Near its free end, a curved spring bar is pulled by a stay that sets its curvature. Design the link between them.

Datum: the M5 screw hole on the bar's centreline, at the bar's outer surface. The bar is 22 mm wide and 3 mm thick, and the M5 screw comes up through it with its nut on your side. The stay is a 15 mm square tube, centred above the bar. It turns on an M5 cross bolt, 26.8 mm above the datum, and a flanged bush holds your part's face 15 mm to one side of the centreline. The stay must swing freely as the bar bends.

Allow about 100 N between stay and bar, square to the bar's surface, and 90 N sideways when the blades snag. It is washed by sap and rain, and it passes through foliage, so no sharp corners. 150 a year.

An angle does the job: one leg under the nut, the other beside the stay. I cut it from 3 mm stainless 304 and fold it once, with a 3 mm inside radius. It needs no paint, which the nut and the moving stay would chip.

Both legs are 22 mm wide. The foot reaches 11 mm past the screw, to the bar's edge, so it seats across the full width. The upright's inner face stands 15 mm from the centreline, and its 5.5 mm hole is 26.8 mm up. Its end is rounded at 11 mm radius about that hole, so it leaves no corner in the foliage; the foot's square corners lie on the bar.

The angle is weakest at its fold. The snag brings 90 N × 25 mm there and the stay, which pulls above the centreline, 100 N × 16.5 mm, together at most 3.9 N m. On 22 × 3 mm, or 33 mm³, that is 118 N/mm², inside 304's yield. At the screw's hole the stay's pull has no lever, and the snag's 2.25 N m on 16.5 × 3 mm, or 24.8 mm³, makes 91 N/mm².

The part in CadQuery (millimetres):

```python
"""Tip bracket."""

import math
import cadquery as cq

CLEAR = {3: 3.4, 4: 4.5, 5: 5.5, 6: 6.6, 8: 9, 10: 10.5, 12: 12.2}  # clearance holes
CHEEK_GAP = 30
ARC_Y, ARC_Z, ARC_R = 19, 167, 353
BLADE_T = 1.5
SPINE_W = 22
BOLTED_GUIDES, STAY_GUIDE = (3, 28.5, 54, 78, 84.5), 3
TAPPED_GUIDES = tuple((a + b) / 2 for a, b in zip(BOLTED_GUIDES, BOLTED_GUIDES[1 : STAY_GUIDE + 1]))  # screwed into the bar from below
GUIDES = BOLTED_GUIDES + TAPPED_GUIDES
BAR_R = ARC_R + BLADE_T + 0.1
BAR_T = 3
STAY_R = 400
STAY_Y = 18
STAY_Z = 221
STAY_KNEE = 60
STAY_END_R = 250
TIP_T = 3
TIP_W = 22


def sin(angle):
    return math.sin(math.radians(angle))


def cos(angle):
    return math.cos(math.radians(angle))


def swung(point, angle, about=(0, 0)):
    """A point (y, z), turned about x and laid off from another."""
    return about[0] + point[0] * cos(angle) - point[1] * sin(angle), about[1] + point[0] * sin(angle) + point[1] * cos(angle)


STAY_END = swung((0, STAY_R - STAY_END_R), STAY_KNEE, (STAY_Y, STAY_Z))  # centre of the stay's second arc
STAY_SEEN = swung((STAY_END[0] - ARC_Y, STAY_END[1] - ARC_Z), -GUIDES[STAY_GUIDE])
TIP_R = STAY_SEEN[1] + math.sqrt(STAY_END_R**2 - STAY_SEEN[0] ** 2)

rise, x = TIP_R - BAR_R - BAR_T, (CHEEK_GAP + TIP_T) / 2
inner, outer = x - TIP_T / 2, x + TIP_T / 2  # faces of the upright leg

# folded sheet, bent at an inside radius of one thickness
bracket = (
    cq.Workplane("XZ")
    .moveTo(-SPINE_W / 2, 0)
    .lineTo(inner - TIP_T, 0)
    .tangentArcPoint((outer, 2 * TIP_T), relative=False)
    .lineTo(outer, rise)
    .lineTo(inner, rise)
    .lineTo(inner, 2 * TIP_T)
    .tangentArcPoint((inner - TIP_T, TIP_T), relative=False)
    .lineTo(-SPINE_W / 2, TIP_T)
    .close()
    .extrude(TIP_W / 2, both=True)
)

# rounded end of the upright leg, and its hole
upright = cq.Workplane("YZ", origin=(inner, 0, rise))
bracket = bracket.union(upright.circle(TIP_W / 2).extrude(TIP_T))
bracket = bracket.cut(upright.circle(CLEAR[5] / 2).extrude(TIP_T))

# hole in the foot
bracket = bracket.cut(cq.Workplane("XY").circle(CLEAR[5] / 2).extrude(TIP_T))

result = bracket
```
